We need a running surface for the lip seal on each drive wheel's shaft in a floor-cleaning robot. Take the outer face of the outer bearing's inner ring as zero, with z outward. The shaft is 20.01 mm at the bearing and 19.96 mm from z = 1 on. The wheel hub's face is at z = 12, with a 6 mm keyway through its bore that reaches 12.8 mm from the axis, and an M8 screw in the shaft's end draws the hub towards the bearing through your part. The seal is a 25 × 35 × 7 in nitrile rubber. It sits from z = 2.5 to 9.5 and is already in its housing when your part is slid on from outside. The shaft turns at up to 96 rpm. Dirty water with detergent reaches the outer side. Each robot has two, so 600 a year.

The part does two jobs: it gives the lip a smooth surface that won't rust, and it passes the screw's clamping force from the hub to the bearing.

It is turned, bored and parted off from 303 bar, which machines freely and stands the wash water. Turning alone doesn't make it fit for the lip. It leaves a fine spiral that can pump water past the seal, and the bar is well under 30 HRC, where a lip in dirty water wants 45 HRC or more. So the outside is turned to 24.9 mm, hard-chromed, and plunge-ground to 25 mm at Ra 0.2 to 0.8 µm. That leaves 0.05 mm of chrome, at over 60 HRC. The bore and the ends are masked from the chrome, so they keep their sizes. The outside is 25 mm for the seal. The length is 12 mm, so the hub, sleeve and inner ring close up without a gap. The bore of 20.05 mm slides over the shaft by hand, with 0.04 mm to spare at its thickest. That gap is also a way round the seal: the hub's keyway reaches 0.3 mm beyond the sleeve's outside and lets water in under it, and only the dry, clamped faces at the bearing hold it back. A smear of silicone sealant in the outer end of the bore closes the gap, with the surplus wiped off before anything is set against the sleeve.

The end that goes in first tapers from 24 to 25 mm over 1.5 mm. That is too little: a lip for a 25 mm shaft wants a lead-in that starts at 22.5 mm or less, and the 24 mm edge can catch it and fold it over. A thinner end is no cure, because the bearing ring's 1 mm chamfer leaves its flat face to start at 22 mm, and the clamping force needs that face. So no shape of sleeve is safe to push through a seal that is already in its housing, and the lead engineer is asked to turn that order round: the sleeve goes on first, and the seal is pressed in after it, before the hub and its key. A smooth cone on the shaft's end, growing from 22 to 25.1 mm over 10 mm and butted against the sleeve, then opens the lip. The taper is kept in case the seal must still go in first, when it helps a little but leaves the lip at risk. It ends 1 mm short of the seal, so the lip runs on the full diameter.

The part in CadQuery (millimetres):

```python
"""Seal sleeve."""

import cadquery as cq

RAIL_T = 6
SHAFT_D = 20
BEARING_W = 14
BEARING_AT = (-RAIL_T, 22)
HUB_AT = (48, 76)


def turned(*profile):
    """Revolves corners given as (diameter, z) about Z."""
    return (
        cq.Workplane("XZ")
        .polyline([(d / 2, z) for d, z in profile])
        .close()
        .revolve(360, (0, 0, 0), (0, 1, 0))
    )


length = HUB_AT[0] - BEARING_AT[1] - BEARING_W
# The outside is turned to 24.9, hard-chromed, and plunge-ground to 25 at Ra 0.2 to 0.8
result = turned((SHAFT_D + 0.05, 0), (24, 0), (25, 1.5), (25, length), (SHAFT_D + 0.05, length))
```
